In a pipette controller, air passes from a replaceable disc filter into a rigid mount above it. This part seals the two together. Heights are from the filter's top face, on the common axis.
- Filter: 29 mm disc with a hollow cone on top, 4.4 mm across at its root and 3.95 mm at its tip, 7.5 mm high.
- Mount: flat roof at 3.5, 26.8 mm across. In it is a recess with a 10.8 mm mouth, 10 mm bore and end at 8.3. A groove 10.45 mm across runs round the recess from 5.8 to 7.5. Air leaves by a 3 mm hole in the end.
- Users pull the filter down by hand and push in a new one; this part must stay in the mount.
- In use, a nose cone screwed onto the mount holds the filter up at its height.
- Tight at 20 kPa of suction and of pressure.
- A pipette shoved in presses the filter up with 40 N.
- 5 to 40 °C, occasional ethanol.
- Quantity: 30,000 a year.

Two joints need sealing, and one of them is opened by hand. Silicone suits both because it stretches over the filter's cone and recovers. The piece is pressed in a mould that parts at the flange's edge, so no flash lies on a sealing face.

The bore is 3.9 mm. It is 0.05 mm tight at the cone's tip and 0.45 mm near its root, and it opens to 4.9 mm at the mouth to guide the cone in. Round it, the 8.4 mm neck leaves 0.8 mm a side in the recess, so the rubber has room to swell.

The 10.7 mm bead snaps into the 10.45 mm groove. It is wider than the 10 mm bore below, which holds it when the filter is pulled. Its bevelled top leads it in.

The flange is 16 mm across and 3.8 mm thick in a 3.5 mm gap, a squeeze of 0.3 mm. The 40 N shove spreads over 109 mm² of roof: 0.37 MPa.

CAD program (OpenSCAD, mm):

```openscad
// Filter gasket. Its bead snaps into the mount's groove, and its neck leaves the rubber room to swell round the filter's spigot
// The filter's top face is at z = 99

$fn = 96;

FILTER_Z = 95.5;
FILTER_T = 3.5;
SEAL_BORE = 3.9;
SQUEEZE = 0.3;
GASKET_D = 10;
GASKET_TOP = 107.3;
GASKET_NECK = 8.4;
GASKET_BEAD = 10.7;
GASKET_BEAD_Z = 104.8;
ROOF_Z = 102.5;

// Revolves [diameter, height] points about the z axis.
module turned(profile) {
    rotate_extrude()
        polygon([for (p = profile) [p[0] / 2, p[1]]]);
}

foot = FILTER_Z + FILTER_T - SQUEEZE;
top = GASKET_TOP - 0.2;

turned([
    [SEAL_BORE + 1, foot],
    [16, foot],
    [16, ROOF_Z],
    [GASKET_NECK, ROOF_Z],
    [GASKET_NECK, GASKET_BEAD_Z - 0.5],
    [GASKET_BEAD, GASKET_BEAD_Z],
    [GASKET_BEAD, top - 0.9],
    [GASKET_D - 0.8, top],
    [SEAL_BORE, top],
    [SEAL_BORE, foot + 0.8]
]);
```
